This wall, 300 a year, closes the back of a plasma cleaner, inside a cover 397.6 wide; x runs from its middle, h from mid-height. The pump port's 30 barrel passes at (-79, 0), with three M4 screws on a 46 circle, one lowest, and takes knocks of 10 N m; beside it sit an 80 fan (135, 78; M4, 71.5 square), C14 inlet (167, -4; cut-out 27.5 x 32) and sheet F outlet (113, 1; 30.5 x 24), both M3 at ±20, M12 fuse holder (116, -32), filter (111/171, -80), earth studs (160, -42; 78, -60), shield (37.5, -85/55) and screen ledge (-114.2/-34.2, 120). M4 screws hold the cover at both sides (h 15, 9 deep) and the floor on its foot (x 0/±120, 11 deep), and pressed-in M4 studs the screen wall at the left (h ±100, 9 deep); two rubber feet, 38 across, sit under the floor at x ±175, 31 deep, and the lower flange must clear them; air but no finger passes below the port and through the fan.

A folded pan of 1.5 mm DC01 steel, laser-cut and powder-coated, carries all the rear connections in one piece. It measures 396.6 x 275, which leaves 0.5 a side inside the cover for paint and for scatter in the folds.

Four flanges, 18 deep, stiffen the web against knocks on the pump line; all but the top one hold cover, screen wall or floor. Each flange ends 4.5 short of the corner, so the bends never meet.

The port's opening is 31 for a 30 barrel. If 10 N m tips the port about two of its screws, the third pulls with 10 / 0.0345 = 290 N, so these screws enter pressed-in steel nuts and not threads in thin sheet.

The fan's guard is cut into the web: four rings of slots 4.5 wide, with 2 mm bars between them and four 3 mm spokes. Fifteen upright slots, 40 x 4, let air in below the port.

The model, in build123d:

```python
"""Rear panel, seen from inside the case: x to the right, y up (h), z the depth from its outside face."""

import math
from build123d import *

UP = (0, 0, 1)
LEFT = (-1, 0, 0)
RIGHT = (1, 0, 0)
FRONT = (0, -1, 0)
BACK = (0, 1, 0)
WIDTH = 400
DEPTH = 300
VISOR_TOP = 26
COVER_T, SHEET, PLATE = 1.2, 1.5, 2  # cover, chassis, front panel
BEND_R = 1.5
FLANGE = 18
CORNER_NOTCH = 4.5  # a flange ends this far from the next one's outside
COVER_PLAY = 0.5
WALL_W, WALL_H = WIDTH - 2 * (COVER_T + COVER_PLAY), 275
REAR_RECESS = 18  # the cover's overhang guards the pump flange and the sockets
REAR_Y = DEPTH - VISOR_TOP - REAR_RECESS  # the rear panel's outside
MID_Y = (PLATE + REAR_Y) / 2
CLEAR = {2.5: 2.9, 3: 3.4, 4: 4.5}  # ISO 273 clearance holes
CLINCH_HOLE = 5.4
BUSH_PLAY = 0.3
COVER_WALL_SCREWS = [(MID_Y + side * 118, 15) for side in (-1, 1)]
BASE_SCREWS = [(x, MID_Y + side * 116) for side in (-1, 1) for x in (-120, 0, 120)]
FEET = [(x, MID_Y + side * 96) for side in (-1, 1) for x in (-175, 175)]  # far enough out to bear a hand on the open door
FOOT_NOTCH_W, FOOT_NOTCH_H = 40, 7  # in the walls' lower flanges
CHAMBER_X = -79
PORT_PCD = 46
PORT_OPENING = 31
SHIELD_X, SHIELD_TOP = 47, 131  # its face toward the coil; its upper flange
SHIELD_OUT = SHIELD_X + SHEET
SHIELD_STUD_X = SHIELD_OUT - 11
SHIELD_WALL_STUDS = [(SHIELD_STUD_X, h) for h in (-85, 55)]
EARTH_AT = (160, -42)
BOND_AT = (78, -60)
FAN_AT = (135, 78)
FAN_PITCH = 71.5
FAN_SCREWS = [(FAN_AT[0] + i * FAN_PITCH / 2, FAN_AT[1] + j * FAN_PITCH / 2) for i in (-1, 1) for j in (-1, 1)]
GUARD_RADII, GUARD_SLOT, GUARD_SPOKE = (16.5, 23, 29.5, 36), 4.5, 3
INLET_AT, INLET_CUT, OUTLET_AT, OUTLET_CUT = (167, -4), (27.5, 32), (113, 1), (30.5, 24)  # IEC 60320 C14 and sheet F
IEC_SCREW_X = 20
IEC_SCREWS = [(x + side * IEC_SCREW_X, h) for x, h in (INLET_AT, OUTLET_AT) for side in (-1, 1)]
FUSE_AT = (116, -32)
FUSE_THREAD = 12
FILTER_AT = (141, -80)
FILTER_SCREW_X = 30
FILTER_STUDS = [(FILTER_AT[0] + side * FILTER_SCREW_X, FILTER_AT[1]) for side in (-1, 1)]
SCREEN_X = SHEET - WALL_W / 2
SCREEN_WALL_STUDS = [(y, h) for y, _ in COVER_WALL_SCREWS for h in (-100, 100)]
LEDGE_X = (SCREEN_X + SHIELD_OUT) / 2
LEDGE_PITCH = 80
LID_SCREW_IN = 11
LEDGE_XS = [LEDGE_X + side * LEDGE_PITCH / 2 for side in (-1, 1)]
LEDGE_STUDS = [(x, SHIELD_TOP - LID_SCREW_IN) for x in LEDGE_XS]
VENT_W, VENT_L, VENT_PITCH = 4, 40, 9
REAR_VENTS = [((CHAMBER_X, -85), 15)]


def facing(way, at=(0, 0, 0), spin=0):
    """A place whose z points that way; its y is up if the way is level."""
    across = {BACK: LEFT, RIGHT: BACK, LEFT: FRONT}.get(way, RIGHT)
    return Plane(at, across, way).location * Rot(0, 0, spin)


def circle_of(count, pcd, start=90, centre=(0, 0)):
    turns = [math.radians(start + 360 * k / count) for k in range(count)]
    return [(centre[0] + pcd / 2 * math.cos(a), centre[1] + pcd / 2 * math.sin(a)) for a in turns]


def channel(width, legs, thickness, plane):
    """The section of a sheet with two folded edges; the web's outside lies on 0."""
    with BuildSketch(plane) as section:
        with Locations((0, legs)):
            RectangleRounded(width, 2 * abs(legs), BEND_R + thickness)
            RectangleRounded(width - 2 * thickness, 2 * (abs(legs) - thickness), BEND_R, mode=Mode.SUBTRACT)
        with Locations((0, legs / 2)):
            Rectangle(width, abs(legs), mode=Mode.INTERSECT)
    return section.sketch


def vents(rows):
    """Rows of upright slots, each given by its middle and their number."""
    with BuildSketch() as slots:
        for at, count in rows:
            with Locations(at), GridLocations(VENT_PITCH, 0, count, 1):
                SlotOverall(VENT_L, VENT_W, rotation=90)
    return slots.sketch


def pierce(places, d):
    """Holes through the sheet that lies at each place."""
    with Locations(*places):
        Cylinder(d / 2, 2 * PLATE, mode=Mode.SUBTRACT)


PORT_SCREWS = circle_of(3, PORT_PCD, -90, (CHAMBER_X, 0))


def wall_pan(way):
    """A wall with four flanges, toward +z or -z, that take the base and the cover."""
    cover_y, cover_h = COVER_WALL_SCREWS[0]
    with BuildPart() as pan:
        extrude(channel(WALL_W, way * FLANGE, SHEET, Plane.XZ), WALL_H / 2 - CORNER_NOTCH, both=True)
        extrude(channel(WALL_H, way * FLANGE, SHEET, Plane.YZ), WALL_W / 2 - CORNER_NOTCH, both=True)
        pierce([facing(RIGHT, (side * WALL_W / 2, cover_h, way * (cover_y - PLATE))) for side in (-1, 1)], CLINCH_HOLE)
        pierce([facing(RIGHT, (-WALL_W / 2, h, way * (y - PLATE))) for y, h in SCREEN_WALL_STUDS if y < MID_Y], 4)
        pierce([facing(FRONT, (x, -WALL_H / 2, way * (y - PLATE))) for x, y in BASE_SCREWS if y < MID_Y], CLEAR[4])
        with Locations(*[(x, -WALL_H / 2, way * FLANGE) for x, y in FEET if y < MID_Y]):
            Box(FOOT_NOTCH_W, 2 * PLATE, 2 * FOOT_NOTCH_H, mode=Mode.SUBTRACT)
    return pan.part


with BuildPart() as panel:
    add(wall_pan(1))
    with BuildSketch():
        for at, size in ((INLET_AT, INLET_CUT), (OUTLET_AT, OUTLET_CUT)):
            with Locations(at):
                RectangleRounded(*size, 1.5)
        add(vents(REAR_VENTS))
        for r in GUARD_RADII:  # the fan's finger guard
            start = math.degrees(math.asin((GUARD_SPOKE + GUARD_SLOT) / 2 / r))
            with Locations(FAN_AT), PolarLocations(0, 4):
                SlotArc(Edge.make_circle(r, start_angle=start, end_angle=90 - start), GUARD_SLOT)
    extrude(amount=SHEET, dir=UP, mode=Mode.SUBTRACT)
    pierce([(CHAMBER_X, 0)], PORT_OPENING)
    pierce(PORT_SCREWS, CLINCH_HOLE)
    pierce(FAN_SCREWS, CLEAR[4])
    pierce(IEC_SCREWS, CLEAR[3])
    pierce([FUSE_AT], FUSE_THREAD + BUSH_PLAY)
    pierce(SHIELD_WALL_STUDS + LEDGE_STUDS + FILTER_STUDS + [EARTH_AT, BOND_AT], 4)

result = panel.part
```
